A robot's drive wheel is pressed to the floor by a coil spring, which needs a seat at its lower end and another at its upper end. The same part should serve for both; 16,000 a year.

- Spring: 24 mm outside, 2.2 mm wire, closed ends. It pushes with 96 N at rest and 130 N when squeezed by another 16 mm.
- Between the two flat faces that the seats are screwed to there are 80 mm at rest.
- Each seat is held by one M4 screw through its flat face, on the spring's axis.
- The wheel may rise 16 mm. Then the two seats must stop it through a rubber buffer, 10 mm high and 12 across, with an M4 stud 4 mm long, fitted to one of them. A hard bump may bring 370 N.
- The spring must stay on its axis.

A foot with a peg does all three jobs: the foot carries the spring, the peg centres it, and the peg's end is the stop. It is round throughout, so it is turned from 6061 aluminium bar.

The foot is 24 mm across, like the spring, and 6 thick. The spring's inside measures 24 - 2 x 2.2 = 19.6, so a 17.5 mm peg guides it with about 1 mm all round and does not bind. A chamfer on the peg helps the spring on.

The stop sets the peg's length. Between the two feet remain 80 - 12 = 68 mm. Less 16 of travel and 10 of buffer, that leaves 42, so each peg is 21 long.

Both ends are tapped M4, 10 deep, on one through hole: the foot's for the holding screw, the peg's for the buffer. The bump's 370 N on the buffer's 100 mm² is under 4 MPa.

The part in FreeCAD (millimetres):

```python
"""Spring seat."""

import FreeCAD as App
import Part
from FreeCAD import Vector

UP = Vector(0, 0, 1)
DOWN = Vector(0, 0, -1)
LEAD_IN = 0.5
SEAT_D, SEAT_T, PEG_D, PEG_L, SEAT_THREAD_L = 24, 6, 17.5, 21, 10


def holes(shape, screws, d, depth=12, start=0):
    """A hole under each screw of a pattern."""
    return shape.cut([Part.makeCylinder(d / 2, depth - start, at - way * start, -way) for at, way in screws])


seat = Part.makeCylinder(SEAT_D / 2, SEAT_T)
seat = seat.fuse(Part.makeCylinder(PEG_D / 2, SEAT_T + PEG_L)).removeSplitter()
top_edges = [e for e in seat.Edges if e.CenterOfMass.z > SEAT_T + PEG_L - 0.01]
seat = seat.makeChamfer(2 * LEAD_IN, top_edges)
seat = seat.cut(Part.makeCylinder(3.3 / 2, SEAT_T + PEG_L + 2, Vector(0, 0, -1)))
seat = holes(seat, [(Vector(0, 0, 0), DOWN), (Vector(0, 0, SEAT_T + PEG_L), UP)], 4, SEAT_THREAD_L)

result = seat.removeSplitter()
Part.show(result)
```
